- A display base for a model submarine of 1.38 kg; one is made a year.
- Carries two upright posts on its centreline, 77 mm apart, with hexagon feet 7.9 mm across flats. Each is held by an M4 × 12 pan-head screw from below (head 8 mm across, 3.1 mm high) and needs at least 7 mm of thread in the post.
- Datum is the midpoint between the posts. The boat's centre of mass lies 20 mm ahead of it and about 65 mm above the posts' feet.
- Seen from above, the base stays within the boat: 158 mm ahead, 98 mm behind, 77 mm to each side.
- It stands on a school shelf, must not scratch it, and the boat is put back wet.
- It should not tip when someone knocks the boat sideways.

Tipping sideways sets the width. At 76 mm, with the centre of mass about 73 mm above the shelf, the boat must lean by atan(38 / 73), about 27°, before it goes over. The length of 169 mm leaves more than 60 mm between the centre of mass and the front edge.

A planed beech board of 8 mm, routed and painted, is enough; one piece justifies nothing more elaborate. The screws come from below through 4.5 mm holes, in counterbores 9 mm wide and 3.5 mm deep. The heads thus lie 0.4 mm inside the wood and clear of the shelf. That leaves 4.5 mm of board under each post, and 12 − 4.5 = 7.5 mm of screw for the thread. The holes lie 41 mm ahead of the board's middle and 36 mm behind it. Corners have a radius of 3 mm and the top edge one of 1 mm, which also holds paint better than a sharp edge.

The model, in build123d:

```python
"""Stand. The origin is the middle of the board's underside, 2.5 mm behind the midpoint between the posts; x points aft and z up."""

from build123d import *

CLEAR = {2: 2.4, 2.5: 2.9, 3: 3.2, 4: 4.5}
PORT, STARBOARD = -1, 1
SIDES = (PORT, STARBOARD)
STAND_L, STAND_W, STAND_T, STAND_X, STAND_CORNER, STAND_EDGE = 169, 76, 8, 2.5, 3, 1
POST_X = 38.5
STAND_BORE_D = 9
STAND_BORE_DEPTH = 3.5

with BuildPart() as stand:
    with BuildSketch():
        RectangleRounded(STAND_L, STAND_W, STAND_CORNER)
    extrude(amount=STAND_T)
    fillet(stand.edges().group_by(Axis.Z)[-1], STAND_EDGE)
    with Locations(*[Pos(end * POST_X - STAND_X, 0, 0) * Rot(180, 0, 0) for end in SIDES]):
        CounterBoreHole(CLEAR[4] / 2, STAND_BORE_D / 2, STAND_BORE_DEPTH)

result = stand.part
```
